This piece carries a camera gimbal's pan motor on four soft dampers. Datum: the pan axis at the piece's underside, mm.

The dampers, 12 in diameter with M3 threads, support it from below at (±33.9, ±33.9). The motor, 60 in diameter, hangs under it by four M3 threads, 5 deep, on a 40 circle at 45 degrees. A slip ring with a 12.4 mm body passes down into the motor's 13 mm hollow shaft. Its 24 mm collar stands on top; three M2 screws on an 18 circle, the first on the x axis, reach 2.6 below the collar.

The piece must go up through an 86 mm square opening when the gimbal is fitted. If a damper tears, it must not drop through the 68 mm round hole beneath it. A hard landing loads it with 70 N. One per drone, 50 drones a year.

Damper and motor screws both lie on the diagonals, so the natural shape is a 54 mm disc with four arms, each 14 mm wide. It is lasered from 3 mm 6061.

The arm tips reach 55 mm from the axis. That is far outside the 68 mm hole, so the camera can't fall if a damper fails. Measured square, the cross is 82 mm and still passes the 86 mm opening.

At 70 N each arm carries 17.5 N about 21 mm beyond the disc: 370 N mm / 21 mm³ = 18 MPa, which is low for this alloy. Fillets of 6 mm ease the arms into the disc.

The 3 mm thickness also gives the slip ring's M2 screws enough thread for their 2.6 mm reach, and lets M3 x 6 screws go 3 mm into the motor. A 13 mm hole continues the motor's hollow shaft.

The part in CadQuery (millimetres):

```python
"""Gimbal mount."""

import math
import cadquery as cq

CLEAR = {2: 2.4, 3: 3.4, 4: 4.5, 5: 5.5, 6: 6.6}  # ISO 273 medium


def polar(r, angle):
    return r * math.cos(math.radians(angle)), r * math.sin(math.radians(angle))


def circle_of(d, count=4, first=45):
    return [polar(d / 2, first + 360 * k / count) for k in range(count)]


PAN_MOTOR = (60, 17, 13, 40)
DAMPERS = circle_of(96)
MOUNT_T = 3
MOUNT_D = 54
MOUNT_ARM = 14
SLIP_SCREWS = circle_of(18, 3, 0)


arm_length = 2 * math.hypot(*DAMPERS[0]) + MOUNT_ARM

# The arms lie along X and Y until the plate is turned
plate = (
    cq.Workplane("XY")
    .circle(MOUNT_D / 2)
    .extrude(MOUNT_T)
    .union(cq.Workplane("XY").slot2D(arm_length, MOUNT_ARM).extrude(MOUNT_T))
    .union(cq.Workplane("XY").slot2D(arm_length, MOUNT_ARM, 90).extrude(MOUNT_T))
    .edges("|Z")
    .filter(lambda e: abs(math.hypot(e.Center().x, e.Center().y) - MOUNT_D / 2) < 0.01)
    .fillet(6)
    .rotate((0, 0, 0), (0, 0, 1), 45)
)

result = (
    plate.faces(">Z")
    .workplane(origin=(0, 0, 0))
    .hole(PAN_MOTOR[2])
    .pushPoints(DAMPERS + circle_of(PAN_MOTOR[3]))
    .hole(CLEAR[3])
    .pushPoints(SLIP_SCREWS)
    .hole(2)
)
```
